- Brings 15 A from the supply wires to the rocking blade of a wall switch.
- Datum: chamber end at x = 0, mid-width y = 0, floor z = 0.
- Wires of 1.6 or 2.0 mm come up through a boss, top at z = 6, at x = 3.15 and 7.85. A spring presses each against a face at y = 7.65 with up to 14 N. The spring's leg, from x = 1.5 to 9.5, pushes back on a face at y = -7.65, up to z = 15.9.
- The boss ends at x = 10.85. A partition stands from x = 9.55 to 10.85, 14.3 wide, over the full height.
- The blade, 0.5 thick and 17.7 wide, rocks 5° either way about x = 18.25, z = 1.8, under about 3.4 N.
- Chamber walls at y = ±9, lid at z = 16, end stops at x = 20.9. On both walls stand ribs 1.2 wide, at x = 2.8 and 8.2, up to z = 13; their faces draft from y = ±8.45 at the floor to ±8.59 at the top.
- Warm, dry surroundings; 200,000 a year.

Two wires push one way and their spring the other. A single channel of 0.8 mm brass C260 closes much of that force within the metal. Alone, under 2 x 14 = 28 N, each flange would spread about 0.2 mm at the outer wire; the plastic ribs behind it stand only about 0.1 mm off, so they carry the rest. The channel is 16.9 mm wide outside and 9.5 mm long, from z = 6 to 15.9, with bends of one thickness.

Both flanges run on past the partition, step down behind the boss and continue along the floor as rails 2.8 mm high. Each has a notch 1 mm deep, opening from 0.9 to 1.5 mm, in which the blade can rock 5° either way without binding. Two rails, far apart, keep the blade square.

Under the notch a rail's section is 1.8 x 0.8 = 1.44 mm². Even if one rail carried all 15 A, that is 10.4 A/mm², over a very short length.

The piece comes from a progressive die and is silver plated, because the current crosses a loose, rocking edge.

CAD program (FreeCAD, mm):

```python
"""Pivot terminal. Both flanges step down past the boss, and run on along the floor as notched rails."""

import FreeCAD as App
import Part
from FreeCAD import Vector

CORNER_R = 0.3  # of small stampings
BRASS_T, TERMINAL_W, TERMINAL_H, TERMINAL_L = 0.8, 16.9, 15.9, 9.5
ENTRY_H = 6
TERMINAL_X, RAIL_START, RAIL_END, RAIL_H, NOTCH_H = 18.25, 11, 2.6, 2.8, 1
NOTCH = [(-0.75, 0), (-0.45, -NOTCH_H), (0.45, -NOTCH_H), (0.75, 0)]  # that the blade rocks in


def round_corners(body, t):
    """Rounds the corners of a stamping's outline."""
    edges = [e for e in body.Edges
             if isinstance(e.Curve, Part.Line) and abs(e.Curve.Direction.y) > 0.999 and abs(e.Length - t) < 1e-4]
    return body.makeFillet(CORNER_R, edges)


def block(x, length, width, r):
    """A block from x to length, with its upright edges at x rounded."""
    box = Part.makeBox(length - x, width, TERMINAL_H, Vector(x, -width / 2, 0))
    edges = [e for e in box.Edges
             if abs(e.Curve.Direction.z) > 0.999 and abs(e.CenterOfMass.x - x) < 1e-4]
    return box.makeFillet(r, edges)


def terminal(length):
    """A channel along z. Its flanges reach to x = length."""
    inside = block(BRASS_T, length, TERMINAL_W - 2 * BRASS_T, BRASS_T)
    return block(0, length, TERMINAL_W, 2 * BRASS_T).cut(inside)


RAIL = [(RAIL_START, ENTRY_H), (RAIL_START, 0), (TERMINAL_X + RAIL_END, 0), (TERMINAL_X + RAIL_END, RAIL_H),
        *[(TERMINAL_X + x, RAIL_H + z) for x, z in reversed(NOTCH)], (RAIL_START + RAIL_H, RAIL_H),
        (RAIL_START + RAIL_H, ENTRY_H + RAIL_H), (TERMINAL_L, ENTRY_H + RAIL_H), (TERMINAL_L, TERMINAL_H)]

end = TERMINAL_X + RAIL_END
outline = [(-1, ENTRY_H), *RAIL, (-1, TERMINAL_H), (-1, ENTRY_H)]
profile = Part.Face(Part.makePolygon([Vector(x, -TERMINAL_W, z) for x, z in outline]))
profile = profile.extrude(Vector(0, 2 * TERMINAL_W, 0))

result = round_corners(terminal(end).common(profile), BRASS_T)
Part.show(result)
```
